Design the link between a sprinkler's base and its spray head. Users take it out to fit a riser pipe instead. Heights are from the base's top rim.

- Below: a G1/2 female socket, 17.2 mm deep. Its first 3.3 mm are a plain 21.7 mm bore, in which an 18 x 2 O-ring must seal with about 20% squeeze. The rim is 27.4 mm across and is the stop.
- Above: a head with a G1/2 female thread, its mouth 11 mm up. Its inner floor is 23.3 mm up and carries a flat washer, 19 x 12.5 mm and 2 mm thick, to be squeezed by a fifth.
- A filter up to 8 mm across hangs through the middle, with water all round it.
- Pressure to 4.5 bar, which lifts with about 170 N.
- A 24 mm spanner must fit.
- 200,000 a year, for outdoor use.

Two male threads, a spanner grip and two seals have to share one short tube. I mould it in rigid PVC. The mould splits along the axis, so hexagon and both threads come out finished, and a core pin enters from each end.

The hexagon is 24 mm across flats and 6.8 mm thick, and its underside stops on the base's rim. Below it the thread leaves a plain 18.5 mm neck for the O-ring; the 1.58 mm left to the socket's bore squeezes the 2 mm cord by about 20%. Four and a half turns of thread follow.

The top ends in a plain flat nose 21.7 mm above the rim. That leaves 1.6 mm for the 2 mm washer, the fifth asked for.

The bore is 14.8 mm in the middle and opens to 15.2 mm at the ends, so both pins draw out. At the ends the wall is 1.7 mm, and 170 N over 88 mm² is only 1.9 MPa.

CAD program (FreeCAD, mm):

```python
"""Hex nipple."""

import math
import FreeCAD as App
import Part
from FreeCAD import Vector

# G1/2 (ISO 228)
PIPE_D, PIPE_PITCH, PIPE_ANGLE, PIPE_DEPTH, PIPE_FLAT = 20.955, 1.814, 55, 1.16, 0.3
PLAY = 0.05
WASHER_T = 2
HEX_AF, HEX_R, HEX_T, NIPPLE_BARE = 24, 13.6, 6.8, 4.2
NIPPLE_END, NIPPLE_THREAD, LOWER_TURNS, UPPER_TURNS, NIPPLE_BORE_R = 12.7, -11.9, 4.5, 6.5, 7.4
ADAPTER_FLOOR = 12.3
NIPPLE_TOP = HEX_T + NIPPLE_BARE + ADAPTER_FLOOR - 0.8 * WASHER_T  # squeezes the washer by a fifth

ORIGIN, Z_AXIS = Vector(0, 0, 0), Vector(0, 0, 1)


def outline(*corners):
    """A half section through corners (radius, height)."""
    points = [Vector(x, 0, z) for x, z in corners]
    return Part.makePolygon(points + points[:1])


def turned(section):
    """A half section, revolved about Z."""
    return Part.Face(section).revolve(ORIGIN, Z_AXIS, 360)


def helical(section, lead, turns):
    """A section in the XZ plane, screwed right-handed about Z, half a turn to a solid."""
    path = Part.Wire(Part.makeHelix(lead, lead / 2, 10))
    half = path.makePipeShell([section], True, True)
    return [
        half.rotated(ORIGIN, Z_AXIS, k * 180).translated(Vector(0, 0, k * lead / 2))
        for k in range(round(2 * turns))
    ]


r = PIPE_D / 2 - PIPE_DEPTH - PLAY


def ridge(z, turns):
    """An outside thread from height z upward, to stand on a shank of radius r."""
    tip_r, base_r = PIPE_D / 2 - PLAY, r - 0.08
    base = PIPE_FLAT + 2 * math.tan(math.radians(PIPE_ANGLE / 2)) * (tip_r - base_r)
    section = outline(
        (base_r, z - base / 2),
        (tip_r, z - PIPE_FLAT / 2),
        (tip_r, z + PIPE_FLAT / 2),
        (base_r, z + base / 2),
    )
    return helical(section, PIPE_PITCH, turns)


corner_r = HEX_AF / 2 / math.cos(math.radians(30))
hex_corners = [
    Vector(corner_r * math.cos(math.radians(a)), corner_r * math.sin(math.radians(a)), 0)
    for a in range(0, 360, 60)
]
nipple = Part.Face(Part.makePolygon(hex_corners + hex_corners[:1])).extrude(Vector(0, 0, HEX_T))
rounding = turned(
    outline(
        (0, 0),
        (r, 0),
        (HEX_R - 1, 0.1),
        (HEX_R, 0.6),
        (HEX_R, HEX_T - 0.6),
        (HEX_R - 1, HEX_T - 0.1),
        (r, HEX_T),
        (0, HEX_T),
    )
)
# Turned by 30 degrees, its seam lies at a flat and leaves the hex corners whole
nipple = nipple.common(rounding.rotated(ORIGIN, Z_AXIS, 30))

# The threads leave a neck for the O-ring below, and a plain nose for the washer above
nipple = nipple.fuse(Part.makeCylinder(r, NIPPLE_END + NIPPLE_TOP, Vector(0, 0, -NIPPLE_END)))
threads = ridge(NIPPLE_THREAD, LOWER_TURNS) + ridge(HEX_T, UPPER_TURNS)
nipple = nipple.fuse(threads)

nipple = nipple.cut(
    turned(
        outline(
            (0, -NIPPLE_END),
            (NIPPLE_BORE_R + 0.2, -NIPPLE_END),
            (NIPPLE_BORE_R, HEX_T / 2),
            (NIPPLE_BORE_R + 0.2, NIPPLE_TOP),
            (0, NIPPLE_TOP),
        )
    )
)

result = nipple
Part.show(result)
```
